Between a drone's rounded back and its fin there is a gap, crossed by a metal post and two engine arms. This cover closes it smoothly.

Stations are from the post's middle, positive aft; heights from the wing's chord plane.

- It reaches from -255 to +35, between a front fairing and a tail cone.
- The back's crown falls from 179 to 114 high over that length. The fin's foot is at 270 high, about 45 wide in front and 22 behind.
- Post: 12 wide, from -25 to +25, above 255 high only to +13. Cover lowered over it.
- Engine arms leave on both sides at 0, 185 high, 44 long and 26 high, and are fitted later.
- Each side needs 16 mm holes for a hose and a cable at -75 and -53, 185 high.
- Hot engine cowls, 148 across, run 100 out at 185 high.
- Suction: 3 kPa. 60 a year.

A shape that flares from a thin fin into a round back, with a closed top and openings in both sides, would need a split tool. At 60 a year I print it in PA12 by laser sintering, in one piece.

The sides and the roof are 3 mm thick, the sides because of the hot cowls, the roof because it is cut by the post's slot. That slot is 12.6 × 50.6 mm, 0.3 mm clear at the sides and front, so the cover drops over the post. The side openings are 45 × 27 mm, 0.5 mm clear of the arms, which go in afterwards.

Its lower edge follows the back and is bonded there. Suction pulls each side with about 107 N. Over 290 × 3 mm of glue that is 0.12 MPa.

The cowls pass only about 8 mm away, and the suction bulges the sides toward them. Beside the cowls a side is about 133 mm high; as a flat strip, fixed at the roof and hinged at the glue, with a modulus of 1,700 MPa, it would bulge 0.003 × 133⁴ / (185 × 1,700 × 1.5³/12) = about 11 mm if it were 1.5 mm thick, and touch them. At 3 mm it bulges about 1.3 mm, or 5 × 0.003 × 133⁴ / (384 × 1,700 × 3³/12) = about 3.2 mm if the roof, which is no thicker, let it turn freely. Only within 12 mm of the centres of the hose and cable holes are the sides 1.5 mm thick, for the grommets. Both sums leave out the openings, which weaken the sides at mid-height, so there they bulge more. The suction on the last 120 mm of a side is 0.003 × 120 × 133 = 48 N, and 5/8 of that, 30 N, bends a hinged strip as much when it pulls at mid-height. So before the engines are fitted, a cord through the hose and cable holes must pull each bonded side outward with 30 N; it may move 4 mm, half the gap, which leaves the rest for heat. Nylon softens with heat, so the first engine run must measure the temperature here.

The part in CadQuery (millimetres):

```python
"""Fin root fairing.

x runs to the left, y aft from the aircraft's nose tip, z up from the wing's chord plane.
The post's middle, from which the brief counts its stations, is at y = 2725.
"""

import math
import cadquery as cq

SKIN = 2
BOND = 0.07  # least glue line; skins are bonded with an elastic, gap-filling adhesive that lets them move with heat
SEAM = 0.15  # on each side of a joint that comes apart
PRINT_WALL = 1.5
SIDE_WALL = 3  # thinner sides would bulge against the hot cowls under suction
GROMMET_SEAT = 12  # radius round the hose and cable holes where the sides are only PRINT_WALL thick
FUSELAGE = [(8, 6, 6, 6, 0), (24, 13, 13, 13, 0), (100, 46, 43, 46, 0), (200, 78, 76, 73, 0), (300, 104, 107, 92, 0),
            (400, 126, 135, 105, 0), (550, 149, 172, 116, 0), (700, 158, 198, 118, 0), (900, 158, 221, 110, 0),
            (1100, 154, 234, 100, 50), (1260, 151, 238, 97, 110), (1600, 151, 238, 97, 170), (2020, 151, 238, 97, 180),
            (2200, 142, 223, 94, 175), (2400, 120, 191, 84, 156), (2600, 87, 149, 64, 126), (2700, 70, 127, 52, 110),
            (2800, 52, 100, 38, 90), (2860, 37, 76, 26, 60), (2900, 16, 46, 12, 40)]
WING = [(0, 830, 2836, 130), (100, 1120, 2832, 112), (160, 1295, 2826, 88), (220, 1465, 2816, 67), (280, 1618, 2805, 53),
        (340, 1730, 2794, 44), (400, 1798, 2785, 40), (460, 1843, 2781, 38), (580, 1932, 2774, 34)]
FIN = [(60, 1990, 2880, 60), (140, 2000, 2893, 40), (200, 2050, 2895, 29), (235, 2130, 2892, 24), (270, 2240, 2888, 21),
       (340, 2385, 2879, 17), (455, 2507, 2864, 12.5), (600, 2612, 2845, 8.5), (720, 2700, 2830, 4.5)]
FULLNESS = 0.33  # how much fuller than an ellipse the fuselage is
RUN_OUT, SKIRT = 402, 10  # beyond the trim lines the mould line rounds off, and runs on past the parting plane
LOFT_STATIONS = [*range(420, 1140, 40), *range(1140, 1680, 30), *range(1680, 1960, 20), *range(1960, 2740, 30), 2734, 2754, 2776]
TAIL_JOINT = 2760
FIN_ROOT = 270
DORSAL_JOINT = 2470
BEAM = 12
POST = (2700, 2750)
POD_HEIGHT = 185
PYLON = 2725
PYLON_WIDTH = 44
PYLON_NECK = 26
POD_HOSE, POD_LOOM, GROMMET = 2650, 2672, 16  # the hole passes the loom's plug


def between(rows, s):
    """The row at s, on a fair curve through the given rows that never overshoots them."""
    k = min(max(sum(r[0] <= s for r in rows) - 1, 0), len(rows) - 2)
    step = rows[k + 1][0] - rows[k][0]
    t, out = (s - rows[k][0]) / step, []
    for c in range(1, len(rows[0])):
        rate = [(rows[j + 1][c] - rows[j][c]) / (rows[j + 1][0] - rows[j][0]) for j in (max(k - 1, 0), k, min(k + 1, len(rows) - 2))]
        p, q = (2 * a * b / (a + b) if a * b > 0 else 0 for a, b in zip(rate, rate[1:]))
        out.append((1 - t) ** 2 * ((1 + 2 * t) * rows[k][c] + t * step * p) + t * t * ((3 - 2 * t) * rows[k + 1][c] + (t - 1) * step * q))
    return out


def solve(rising, low, high):
    """Where a rising function passes zero."""
    for _ in range(40):
        middle = (low + high) / 2
        low, high = (low, middle) if rising(middle) > 0 else (middle, high)
    return high


def four_digit(c):
    """Thickness of a four-digit aerofoil at this share of the chord, 1 at its thickest."""
    return 2.969 * c ** 0.5 - 1.26 * c - 3.516 * c ** 2 + 2.843 * c ** 3 - 1.03 * c ** 4


def height_squared(x, y):
    """Square of the blended body's height above the chord plane; negative outside its plan."""
    x = abs(x)
    half, high, _, blend = between(FUSELAGE, y)
    square = high ** 2 * (1 - (x / half) ** 2) * (1 + FULLNESS * (x / half) ** 2)
    if blend > 0:
        nose, tail, thick = between(WING, x)
        c = (y - nose) / (tail - nose)
        wing = thick ** 2 * (four_digit(c) ** 2 if c > 0 else 2.969 ** 2 * c)
        wing -= (thick * four_digit(max(c, 0.3))) ** 2 * (max(x - RUN_OUT, 0) / 60) ** 3
        square /= 1 + max(-square, 0) / blend ** 2
        square = max(square, wing) + max(blend ** 2 - abs(square - wing), 0) ** 3 / (6 * blend ** 4)
    return square


def body_height(x, y):
    return max(height_squared(x, y), 0) ** 0.5


def body_normal(x, y):
    return cq.Vector(height_squared(x - 0.05, y) - height_squared(x + 0.05, y),
                     height_squared(x, y - 0.05) - height_squared(x, y + 0.05), 0.2 * body_height(x, y)).normalized()


def body_point(x, y, depth):
    """The point of station y, over span x of the mould line, that lies this deep under the outside of the skin."""
    n = body_normal(x, y)
    return cq.Vector(x, y, body_height(x, y)) + cq.Vector(n.x, 0, n.z) * ((SKIN - depth) / (1 - n.y ** 2))


def spread(y, count=30):
    """Places across a half section from the centre line to the rim, closer together where it turns."""
    rim = solve(lambda x: -height_squared(x, y), 0, WING[-1][0])
    fine = [cq.Vector(x, body_height(x, y), 0) for x in (rim * math.sin(k * math.pi / 300) for k in range(151))]
    run = [0]
    for k, (a, b) in enumerate(zip(fine, fine[1:])):
        run.append(run[-1] + (b - a).Length * (1 + 3 * math.exp((k - 150) / 14)))
    marks = [(sum(r <= s for r in run) - 1, s) for s in (run[-1] * k / count for k in range(count))]
    return [rim * math.sin((k + (s - run[k]) / (run[k + 1] - run[k])) * math.pi / 300) for k, s in marks] + [rim]


def closed_curve(points):
    """A smooth curve through the points, closed by a straight line."""
    return cq.Wire.assembleEdges([cq.Edge.makeSpline(points, parameters=list(range(len(points)))),
                                  cq.Edge.makeLine(points[-1], points[0])])


def both_sides(points):
    return [cq.Vector(-p.x, p.y, p.z) for p in points[:0:-1]] + points


def half_section(y, places, depth):
    """Points from the centre line to the rim, and on past the parting plane."""
    points = [body_point(x, y, depth) for x in places]
    return points + [points[-1] + cq.Vector(0.1 * k * k, 0, -k * SKIRT / 2) for k in (1, 2)]


def centre_body(depth):
    """Upper half of the fuselage with both root fairings."""
    sections = [closed_curve(both_sides(half_section(y, spread(y), depth))) for y in LOFT_STATIONS]
    return cq.Workplane(cq.Solid.makeLoft(sections))


def aerofoil(rows, s, t):
    """Station and half thickness: t runs from the trailing edge on one side (-1) round the nose (0) to it on the other (1)."""
    nose, tail, thick = between(rows, s)
    return cq.Vector(nose + (tail - nose) * t * t, math.copysign(thick * four_digit(t * t), t), 0)


def foil_point(rows, s, t, depth):
    """The point of section s this deep under the skin's outside."""
    along = (aerofoil(rows, s, t + 1e-4) - aerofoil(rows, s, t - 1e-4)).normalized()
    out = cq.Vector(-along.y, along.x, 0)
    slope = out.dot(aerofoil(rows, s + 0.5, t) - aerofoil(rows, s - 0.5, t))
    return aerofoil(rows, s, t) + out * ((SKIN - depth) * math.hypot(1, slope))


def dorsal_body(depth):
    """The fin's root through level sections."""
    sections = []
    for z in range(30, 290, 15):
        points = [foil_point(FIN, z, k / 14, depth) for k in range(-14, 15)]
        sections.append(closed_curve([cq.Vector(-p.y, p.x, z) for p in points]))
    return cq.Workplane(cq.Solid.makeLoft(sections))


def slab(y, z):
    """A block across the fin between two values on y and z."""
    return (cq.Workplane("XY")
            .box(200, y[1] - y[0], z[1] - z[0], centered=(True, False, False))
            .translate((0, y[0], z[0])))


def dorsal_fairing(start, end, inside):
    room = slab(y=(start - 5, end + 5), z=(60, FIN_ROOT - 3))
    for way in (1, -1):  # what two shifted copies share is narrower on both sides
        room = room.intersect(inside.translate((way * (SIDE_WALL - PRINT_WALL), 0, 0)))
    return (dorsal_body(0)
            .intersect(slab(y=(start, end), z=(70, FIN_ROOT)))
            .cut(room)
            .cut(centre_body(-BOND)))


inside = dorsal_body(PRINT_WALL)

seats = (
    cq.Workplane("YZ", origin=(0, POD_HOSE, POD_HEIGHT)).circle(GROMMET_SEAT).extrude(60, both=True)
    .union(cq.Workplane("YZ", origin=(0, POD_LOOM, POD_HEIGHT)).circle(GROMMET_SEAT).extrude(60, both=True))
    .intersect(inside)
)

post_socket = (
    cq.Workplane("XY")
    .box(BEAM + 0.6, POST[1] - POST[0] + 0.6, 8)
    .translate((0, sum(POST) / 2, FIN_ROOT))
)

openings = (
    cq.Workplane("YZ")
    .pushPoints([(PYLON, POD_HEIGHT)])
    .rect(PYLON_WIDTH + 1, PYLON_NECK + 1)
    .pushPoints([(POD_HOSE, POD_HEIGHT), (POD_LOOM, POD_HEIGHT)])
    .circle(GROMMET / 2)
    .extrude(60, both=True)
)

result = (
    dorsal_fairing(DORSAL_JOINT + BOND, TAIL_JOINT - SEAM, inside)
    .cut(seats)
    .cut(post_socket)
    .cut(openings)
)
```
